This cover closes the rod end of a 125 mm bore air cylinder, guides the rod and bolts to a machine frame. 12,000 a year. Heights run outward from the barrel's end face.

- Barrel: bore 125, outside 132; O-ring 118 × 3.
- Frame: face at 46, pilot 60 d11, bay 155 square.
- Four sleeve nuts on a 110 square: neck 17, head 24 × 14.4, top at 45.9. Each pulls with 12 kN, up to 25 kN in service.
- Rod 32, smooth to 95. Bush 36 × 40 long; rod seal 42 × 7, wiper 38.
- Piston stops at -10. Its 40 mm boss reaches 36, through a floating cushion seal 50 × 7.
- G1/2 port at 23, 14 off centre.
- Cushion needle: M10x1, head 11.85, seat 8, length 32.5, lift 7.5, held by a 12 mm snap ring.
- Proof pressure 15 bar. Indoor workshop.

Fits, air ways and four heavily loaded corners share one block, so I cast it and machine only what mates. The nose is 9.5 to 12 thick round the bush, beside 3.8 ribs. Gravity casting in A356 feeds that sound enough to bore and heat treat to T6.

The corners are 30 square. Each nut seat is a ring from 17.5 to 24 across, 212 mm², so 25 kN gives 118 MPa, below T6 yield of about 165. Between the corners, pockets drafted 2° leave eight ribs, a rim about 4 thick at its tip and a 7 floor in the spigot.

The spigot is 124.9 across with a groove at 120.2, which squeezes the O-ring about 20 per cent. Inside, a 41.5 throat backs the cushion seal, and a 46 gallery leads air round the boss to the port. Port and needle sit 14 either side of centre. Spigot, throat and bush seat are cut in one chucking to keep the rod true to the bore.

The part in build123d (millimetres):

```python
"""Front cover."""

from functools import cache
from math import radians, tan
from build123d import *

BORE = 125
FRONT, REAR = 1, -1  # the side of x on which the port lies
SIDE, COVER_T, CORNER_R, EDGE_R, FACE_R = 140, 46, 9, 1, 2.5
DRAFT, CORE_DRAFT = 1, 2
CAST_STOCK = 1  # on the machined faces
LUG, HUB_D, RIB_TOP, POCKET_R = 30, 63, 44, 3.5
RIM, RIB = 4.8, 3.8  # thick enough at their tips to fill in a gravity die
LEDGE_Z, FLOOR_Z, FLOOR_D = 6, -3, 110  # stepped floor of the pockets
BOLT_SQUARE = 110
PILOT_D = 59.8
NOSE_END = COVER_T + 45
PILOT_END, NOSE_D, NOSE_TIP_D = COVER_T + 18, 56, 54
NUT_HOLE, NUT_BORE = 17.5, 24.5
NUT_SEAT = 31.5
SPIGOT_D, SPIGOT_L = BORE - 0.1, 10
CAST_FACE = -SPIGOT_L - CAST_STOCK
GLAND_D, GLAND_W, GLAND_Z = 120.2, 4.15, -7.5  # groove of the barrel O-ring
THROAT_D, RECESS_END = 41.5, 37.5  # takes the piston's cushion boss and backs the heel of the cushion seal
GALLERY_D, GALLERY_Z, GALLERY_L = 46, 4, 27  # leads the air round that boss to the port and the valve
CORE_D = 40.5
WELL_X, WELL_Y, WELL_D, WELL_Z = 6, 42, 24, 9  # cores out the metal under the port
SEAL_GROOVE = 8
CUSHION_SEAL_D, CUSHION_SEAL_Z = 50, -7.5
BUSH_D = 36
BUSH_L = 40
LAND_D = 33
ROD_SEAL_D, ROD_SEAL_Z, WIPER_D = 42, 80, 38  # groove of the rod seal
BUSH_END = RECESS_END + BUSH_L
OFFSET, PORT_Z, NEEDLE_Z = 14, 23, 11
PORT_BOSS = 12.5, 23, 31  # x, z and width
NEEDLE_BOSS = 12, 8, 26
PORT_FACE = SIDE / 2  # milled flat, so that any collar or sealing washer seats
PORT_D = 20.96
PORT_DEPTH = 20
PORT_DRILL, PORT_FLOOR, PASSAGE_D, PASSAGE_END = 19, 47, 12, 7
VALVE_D, VALVE_LEAD = 12, 1
VALVE_M, VALVE_PITCH, VALVE_FLOOR, VALVE_TAPPED, SEAT_Y = 10, 1, 49, 31.5, 30  # M10x1
BYPASS_D, BYPASS_Y, ORIFICE_D = 9, 35, 8  # from the chamber to the needle, and through its seat into the recess
NEEDLE_L = 32.5
TIP_D = 3.5
STEM_D = 8.5
CONE_L = 5.5
NEEDLE_LIFT = 7.5
SHUT_Y = SEAT_Y - CONE_L * (ORIFICE_D - TIP_D) / (STEM_D - TIP_D)
CLIP_GROOVE_D, CLIP_GROOVE_W = 13, 1.2  # square for a disc cutter, where DIN 7993 has it half-round
CLIP_RAMP = 0.6  # leads the O-ring out of that groove
CLIP_Y = SHUT_Y + NEEDLE_LIFT + NEEDLE_L + 0.15
CLIP_FLANK = CLIP_Y - CLIP_GROOVE_W / 2
UP = (Align.CENTER, Align.CENTER, Align.MIN)


def slope(angle):
    return tan(radians(angle))


def turned(*outline):
    """A solid of revolution about z, from the corners (diameter, z) of its section."""
    with BuildPart() as solid:
        with BuildSketch(Plane.XZ):
            with BuildLine():
                Polyline([(d / 2, z) for d, z in outline], close=True)
            make_face()
        revolve(axis=Axis.Z)
    return solid.part


def ring(inner, outer, z, width):
    return turned((inner, z), (outer, z), (outer, z + width), (inner, z + width))


def stepped(start, *steps):
    """Cylinders in a row along z: each step is a diameter and the z at which it ends."""
    outline = [(0, start)]
    for d, end in steps:
        outline += [(d, outline[-1][1]), (d, end)]
    return turned(*outline, (0, outline[-1][1]))


def upright(x, z):
    """The axis of a hole in a cover's port face."""
    return Location((x, 0, z), (-90, 0, 0))


def boss(side, x, z, width):
    """Metal round a port or valve: a round back on a drafted foot, kept between two ribs."""
    with BuildPart() as metal:
        with BuildSketch(Plane.XZ) as section:
            with Locations((side * x, -SPIGOT_L)):
                height = SPIGOT_L + z + width / 2
                Trapezoid(width + 2 * height * slope(CORE_DRAFT), height, 90 - CORE_DRAFT, align=(Align.CENTER, Align.MIN))
            fillet(section.vertices().group_by(Axis.Y)[-1], width / 2)
        extrude(amount=-SIDE / 2)
        with BuildSketch():
            Polygon((0, 0), (0, SIDE), (side * SIDE, SIDE), align=None)
        extrude(amount=COVER_T, both=True, mode=Mode.INTERSECT)
    return metal.part


@cache
def pockets(hand):
    """The eight hollows between a cover's rim, ribs, hub and bosses."""
    with BuildSketch() as mouth:
        Rectangle(SIDE - 2 * RIM, SIDE - 2 * RIM)
        with GridLocations(SIDE, SIDE, 2, 2):
            RectangleRounded(2 * LUG, 2 * LUG, LUG / 2, mode=Mode.SUBTRACT)
        fillet(mouth.vertices().group_by(lambda v: round(max(abs(v.X), abs(v.Y))))[-1], POCKET_R)
        Circle(HUB_D / 2, mode=Mode.SUBTRACT)
    with BuildPart() as hollow:
        with BuildSketch(-Plane.XY.offset(RIB_TOP)) as cells:
            add(mouth.sketch)
            with PolarLocations(0, 4, angular_range=180):
                Rectangle(2 * SIDE, RIB, mode=Mode.SUBTRACT)
            fillet(cells.vertices(Select.LAST), POCKET_R)
        extrude(amount=RIB_TOP - FLOOR_Z, taper=CORE_DRAFT)
        add(turned((FLOOR_D, FLOOR_Z), (2 * SIDE, FLOOR_Z), (2 * SIDE, LEDGE_Z), (FLOOR_D + 2, LEDGE_Z)), mode=Mode.SUBTRACT)
        add(boss(1, *PORT_BOSS), mode=Mode.SUBTRACT)
        add(boss(-1, *NEEDLE_BOSS), mode=Mode.SUBTRACT)
        fillet(hollow.edges().filter_by_position(Axis.Z, FLOOR_Z - 1, RIB_TOP - 1), EDGE_R)
        extrude(Pos(0, 0, RIB_TOP) * mouth.sketch, amount=COVER_T + 2 - RIB_TOP, taper=-2 * CORE_DRAFT)
        if hand == REAR:
            mirror(about=Plane.YZ, mode=Mode.REPLACE)
    return hollow.part


def cored(d, end):
    """A drafted blind hole, cast into the face of the spigot."""
    with BuildPart(Plane.XY.offset(CAST_FACE)) as core:
        depth = end - CAST_FACE
        Cone(d / 2, d / 2 - depth * slope(CORE_DRAFT), depth, align=UP)
        fillet(core.edges().group_by(Axis.Z)[-1], 2 * EDGE_R)
    return core.part


def cover_shell(hand, core_end):
    """The ribbed block of either cover, with the faces that stay as cast. A slide forms the port face, without draft."""
    with BuildPart() as shell:
        Box(SIDE, SIDE, COVER_T + CAST_STOCK, align=UP)
        draft(shell.faces().filter_by(Axis.Z, reverse=True).sort_by(Axis.Y)[:-1], Plane.XY, DRAFT)
        fillet(shell.edges().group_by(Axis.Z)[1], CORNER_R)
        fillet(shell.edges().group_by(Axis.Z)[0], EDGE_R)
        fillet(shell.edges().group_by(Axis.Z)[-1], FACE_R)
        add(stepped(0, (SPIGOT_D, CAST_FACE)))
        add(pockets(hand), mode=Mode.SUBTRACT)
        add([cored(CORE_D, core_end), Pos(hand * WELL_X, WELL_Y) * cored(WELL_D, WELL_Z)], mode=Mode.SUBTRACT)
    return shell.part


def cover(hand, pilot, core_end):
    """A cover with its pilot, seal grooves, nut seats, port and cushion valve."""
    with BuildPart() as block:
        add(cover_shell(hand, core_end))
        add([ring(0, 2 * SIDE, z, SIDE) for z in (-SPIGOT_L - SIDE, COVER_T)], mode=Mode.SUBTRACT)  # faced on both sides
        add(pilot)
        add(ring(GLAND_D, BORE, GLAND_Z, GLAND_W), mode=Mode.SUBTRACT)
        add(turned((SPIGOT_D - 1, -SPIGOT_L), (BORE, -SPIGOT_L), (SPIGOT_D, 1 - SPIGOT_L)), mode=Mode.SUBTRACT)  # lead-in
        add(stepped(-SPIGOT_L, (GALLERY_D, CUSHION_SEAL_Z), (CUSHION_SEAL_D, CUSHION_SEAL_Z + SEAL_GROOVE), (THROAT_D, GALLERY_Z),
                    (GALLERY_D, GALLERY_Z + GALLERY_L), (THROAT_D, RECESS_END)), mode=Mode.SUBTRACT)
        with Locations((0, 0, COVER_T)), GridLocations(BOLT_SQUARE, BOLT_SQUARE, 2, 2):
            CounterBoreHole(NUT_HOLE / 2, NUT_BORE / 2, COVER_T - NUT_SEAT)
        with Locations(upright(hand * OFFSET, PORT_Z)):
            add(stepped(SIDE, (PORT_D, PORT_FACE - PORT_DEPTH), (PORT_DRILL, PORT_FLOOR), (PASSAGE_D, PASSAGE_END)), mode=Mode.SUBTRACT)
        with Locations(upright(-hand * OFFSET, NEEDLE_Z)):
            add(stepped(SIDE, (VALVE_D, VALVE_FLOOR), (VALVE_M, VALVE_TAPPED), (VALVE_M - VALVE_PITCH, SEAT_Y),
                        (ORIFICE_D, PASSAGE_END)), mode=Mode.SUBTRACT)
            add(ring(0, CLIP_GROOVE_D, CLIP_FLANK, CLIP_GROOVE_W), mode=Mode.SUBTRACT)
            for y, lead in (PORT_FACE, VALVE_LEAD), (CLIP_FLANK, CLIP_RAMP):  # lead-ins for the needle's O-ring
                add(turned((0, y), (VALVE_D + 2 * lead * slope(30), y), (VALVE_D, y - lead), (0, y - lead)), mode=Mode.SUBTRACT)
        with Locations((-hand * OFFSET, BYPASS_Y, -SPIGOT_L)):
            Cylinder(BYPASS_D / 2, SPIGOT_L + NEEDLE_Z, align=UP, mode=Mode.SUBTRACT)
    return block.part


nose = turned((0, COVER_T), (PILOT_D, COVER_T), (PILOT_D, PILOT_END - 2), (NOSE_D, PILOT_END), (NOSE_TIP_D, NOSE_END - 0.5),
              (NOSE_TIP_D - 1, NOSE_END), (0, NOSE_END))
with BuildPart() as front:
    add(cover(FRONT, nose, RECESS_END - CAST_STOCK))
    add(turned((0, RECESS_END), (BUSH_D + 1, RECESS_END), (BUSH_D, RECESS_END + 1.5), (BUSH_D, BUSH_END), (0, BUSH_END)),
        mode=Mode.SUBTRACT)
    add(stepped(NOSE_END, (WIPER_D, ROD_SEAL_Z + SEAL_GROOVE), (ROD_SEAL_D, ROD_SEAL_Z), (LAND_D, BUSH_END)), mode=Mode.SUBTRACT)

result = front.part
```
